An upright exhaust silencer is a shell, 500 mm inside, with an outlet pipe 273 mm across standing on its axis. Gas enters near the top, flows down round the pipe and leaves up through it. This part splits the space round the pipe into two chambers.

- It sits 900 mm above the pipe's lower end and is fixed to the pipe only.
- Pipe, baffle and lid are lowered into the shell as one unit, from above.
- The baffle may run 300 K hotter than the shell and must not jam in it.
- The passage must be at least twice the inlet pipe's bore, which is 16,400 mm².
- Hot diesel exhaust, with some condensate when cold.
- 600 a year.

A flat ring does the job, laser-cut from 4 mm S235 and coated with heat-resistant paint. The ring is welded to the outlet pipe. A bore of the pipe's own 273 mm would leave no play to slide it 900 mm along, and such pipe may also be 1% oversize, or 2.7 mm. The bore is therefore 276 mm, which still clears the largest pipe by 0.3 mm. The ring is centred on the pipe with shims for welding, so that the gap in the shell stays even.

Outside, it is 495 mm across, so 2.5 mm is left all round in the shell. That lets the unit be lowered in. It also covers growth: 247.5 x 0.000012 x 300 = 0.9 mm on the radius.

Gas passes through twelve 70 mm holes on a 385 mm circle. Their area is 12 x 3,848 = 46,200 mm², or 2.8 times the inlet's bore. The circle lies about midway between pipe and rim, with 19.5 mm of plate inside the holes and 20 mm outside. Neighbouring holes are 30 mm apart.

The model, in build123d:

```python
"""Silencer baffle."""

import math
from build123d import *

OUTLET_D = 273
PIPE_PLAY = 3  # the pipe may be 1% oversize
SILENCER_D = 508
SILENCER_T = 4
ADD, CUT = Mode.ADD, Mode.SUBTRACT
UP = (0, 0, 1)
FRONT = (1, 0, 0)
LEFT = (0, 1, 0)
PLANES = {"x": Plane.YZ, "y": Plane.XZ, "z": Plane.XY}
AXES = {"x": Vector(FRONT), "y": Vector(LEFT), "z": Vector(UP)}


def level(axis, at):
    """The sketch plane across an axis; its coordinates are the other two, in the order x, y, z."""
    return Plane(AXES[axis] * at, PLANES[axis].x_dir, PLANES[axis].z_dir)


def polar(radius, degrees):
    return radius * math.cos(math.radians(degrees)), radius * math.sin(math.radians(degrees))


def circle_of(count, d, start=0):
    return [polar(d / 2, start + 360 * k / count) for k in range(count)]


def rounds(axis, centres, d, start, end, mode=ADD, bore=0):
    """Round bosses or tubes along an axis."""
    with BuildSketch(level(axis, min(start, end))) as sketch:
        with Locations(*centres):
            Circle(d / 2)
            if bore:
                Circle(bore / 2, mode=CUT)
    extrude(sketch.sketch, abs(end - start), dir=AXES[axis], mode=mode)


def holes(axis, centres, d, start, end):
    rounds(axis, centres, d, start, end, CUT)


SHELL_BORE = SILENCER_D - 2 * SILENCER_T

with BuildPart() as baffle:
    rounds("z", [(0, 0)], SHELL_BORE - 5, 0, SILENCER_T, bore=OUTLET_D + PIPE_PLAY)
    holes("z", circle_of(12, 385), 70, 0, SILENCER_T)

result = baffle.part
```
